In the base of a welding robot, a flat spiral of braided cable winds and unwinds as the waist turns. It needs a floor to slide on.

- Motion: 340° in all, at up to 150°/s. The braid is greased and must not catch or fray.
- Below lies a flat steel cover, which carries the weight.
- Room, from the waist axis: a circle of 398 mm diameter, joined to a box that reaches x = 273 mm and y = ±113 mm.
- The cover's four M5 screws pass through this floor at a radius of 186 mm, at 45° to x.
- A cable drum turns 4 mm above the sliding face.
- Needed: 1,000 a year.

The floor has to be slippery, greaseproof and free of edges; the steel cover gives the strength. Polypropylene sheet 1 mm thick does that, and a steel-rule die cuts outline and holes in one stroke.

It is a single piece, a disc of 396 mm diameter with a tongue out to x = 271 mm and y = ±110 mm. The braid therefore never crosses a joint. The disc stays 1 mm inside its round recess. All corners, also those where tongue and disc meet, have a radius of 10 mm, so the die has no sharp corner from which the sheet could tear.

Four holes of 5.5 mm let the cover's M5 screws through. They clamp the sheet between cover and casting, so it needs no glue and can be changed when worn.

The part in FreeCAD (millimetres):

```python
"""Glide sheet."""

import math
import FreeCAD as App
import Part
from FreeCAD import Vector

BOX_END, BOX_HALF = 288, 122  # the connector box at the rear
TRAY_R = 198
GLIDE_THICK = 1
CLEARANCE = {3: 3.4, 4: 4.5, 5: 5.5, 6: 6.6, 8: 9, 10: 11}


def ring(pcd, count, start=0.0):
    turns = [math.radians(start + 360 * k / count) for k in range(count)]
    return [Vector(math.cos(t), math.sin(t), 0) * (pcd / 2) for t in turns]


thick = GLIDE_THICK

disc = Part.makeCylinder(TRAY_R, thick)
tongue = Part.makeBox(BOX_END - 17 - 120, 2 * (BOX_HALF - 12), thick, Vector(120, -BOX_HALF + 12, 0))
cover = disc.fuse(tongue).removeSplitter()

# the upright edges: the tongue's outer corners and where it meets the disc
corners = [e for e in cover.Edges if abs(e.CenterOfMass.z - thick / 2) < 1e-4]
cover = cover.makeFillet(10, corners)

holes = [Part.makeCylinder(CLEARANCE[5] / 2, thick + 2, point - Vector(0, 0, 1)) for point in ring(372, 4, 45)]
cover = cover.cut(holes)

result = cover
Part.show(result)
```
